The rear 10 mm of a pluggable optical connector needs a skin that ties its two castings together and keeps a sliding release strip in its channel. All sizes run in mm back from the front stop and up from the label face: the castings form a block 13.35 wide, from +0.4 down to −8.45, with two ribs on top (2.6 to 3.25 off centre, ending 2.85 back), two top notches 1.5 wide at ±4.75 (6.95 to 8.8 back), and a 0.5 deep notch in each side at −7 (7.4 to 8.8 back). When pulled, the 5 wide strip rises above the block over the first 2.9 mm. Neighbouring plugs sit at 14.25 pitch, and an 18 N insertion push may land on the front edge; 200,000 a year.

The pitch leaves 0.45 mm a side, so the skin must be thin sheet. I take 0.3 mm stainless 304, which makes it 13.95 mm wide. It comes off a progressive die as a U, drops over the block, and has its lips folded about 1.1 mm under the lower casting. That last fold is why I use 304 and not hard spring strip.

A notch 6.6 mm wide in the front edge lets the strip rise and fits round the ribs, which stop the hood from sliding forward. Two lances on top point rearward into their notches and stop it from sliding back. An 18 N push on these two alone presses them with 18 / (2 × 1.36 × 0.3) = 22 MPa. They slope inwards at 15°, so it also bends their roots. The upper edge of each tip touches first; to be safe I count from the tip's middle, 1.3 × sin 15° = 0.34 mm below the root: 9 × 0.34 / (1.36 × 0.3² / 6) = 150 MPa. Together that is 172 MPa, under the 205 MPa at which annealed 304 may yield.

Two more lances, in the sides, are staked into the lower casting after fitting. No screw or glue is needed.

CAD program (FreeCAD, mm):

```python
"""Hood. Two lances on top catch in the shell (upper casting); two in the sides are staked into the cover (lower casting).

x = 0 lies 47.5 ahead of the front stop, with the rear toward -x; z = 0 is the label face.
"""

import FreeCAD as App
import Part
from FreeCAD import Vector

WIDTH, HEIGHT, STOP_X, REAR_X = 13.55, 8.55, -47.5, -57.5
WAIST_STEP = 0.1
BLOCK_TOP = 0.4
WAIST_HALF = WIDTH / 2 - WAIST_STEP
WAIST_BOTTOM = WAIST_STEP - HEIGHT
FLEX_X = -50.4
HOOD_T, HOOD_R, HOOD_NOTCH = 0.3, 0.3, 3.3
HOOD_LIP = 5.5  # lips folded under the cover after fitting
LANCE_X, LANCE_Y, LANCE_Z, LANCE_L, LANCE_W, LANCE_RISE = -54.95, 4.75, -6.95, 1.3, 1.4, 15

X_AXIS, Y_AXIS, Z_AXIS = Vector(1, 0, 0), Vector(0, 1, 0), Vector(0, 0, 1)


def round_edges(box, axis, radius):
    """Fillet the edges of a box that run along an axis."""
    edges = [e for e in box.Edges if abs(e.tangentAt(e.FirstParameter).dot(axis)) > 0.99]
    return box.makeFillet(radius, edges)


def wrap(t):
    """A round-cornered bar as long as the hood, larger than the castings' block by t all round."""
    bar = Part.makeBox(
        STOP_X - REAR_X,
        2 * (WAIST_HALF + t),
        BLOCK_TOP - WAIST_BOTTOM + 2 * t,
        Vector(REAR_X, -WAIST_HALF - t, WAIST_BOTTOM - t),
    )
    return round_edges(bar, X_AXIS, HOOD_R + t)


# The bent strip, open between its lips
opening = Part.makeBox(
    STOP_X - REAR_X, 2 * HOOD_LIP, 2 * HOOD_T, Vector(REAR_X, -HOOD_LIP, WAIST_BOTTOM - HOOD_T)
)
hood = wrap(HOOD_T).cut(wrap(0)).cut(opening)

# Notch in the front of the top
notch = Part.makeBox(STOP_X + 1 - FLEX_X, 2 * HOOD_NOTCH, 1, Vector(FLEX_X, -HOOD_NOTCH, 0))
hood = hood.cut(round_edges(notch, Z_AXIS, 0.2))

# Lances, bent inwards from their hinges in the middle of the sheet
y, top = WAIST_HALF + HOOD_T / 2, BLOCK_TOP + HOOD_T / 2
hinges = [App.Placement(Vector(LANCE_X, s * LANCE_Y, top), App.Rotation()) for s in (-1, 1)]
hinges += [
    App.Placement(Vector(LANCE_X, s * y, LANCE_Z), App.Rotation(X_AXIS, -90 * s)) for s in (-1, 1)
]
bend = App.Placement(Vector(0, 0, 0), App.Rotation(Y_AXIS, -LANCE_RISE))
for hinge in hinges:
    window = Part.makeBox(LANCE_L, LANCE_W, HOOD_T, Vector(-LANCE_L, -LANCE_W / 2, -HOOD_T / 2))
    window.Placement = hinge
    width = LANCE_W - 0.04
    lance = Part.makeBox(LANCE_L, width, HOOD_T, Vector(-LANCE_L, -width / 2, -HOOD_T / 2))
    lance.Placement = hinge.multiply(bend)
    hood = hood.cut(window).fuse(lance)

result = hood.removeSplitter()
Part.show(result)
```
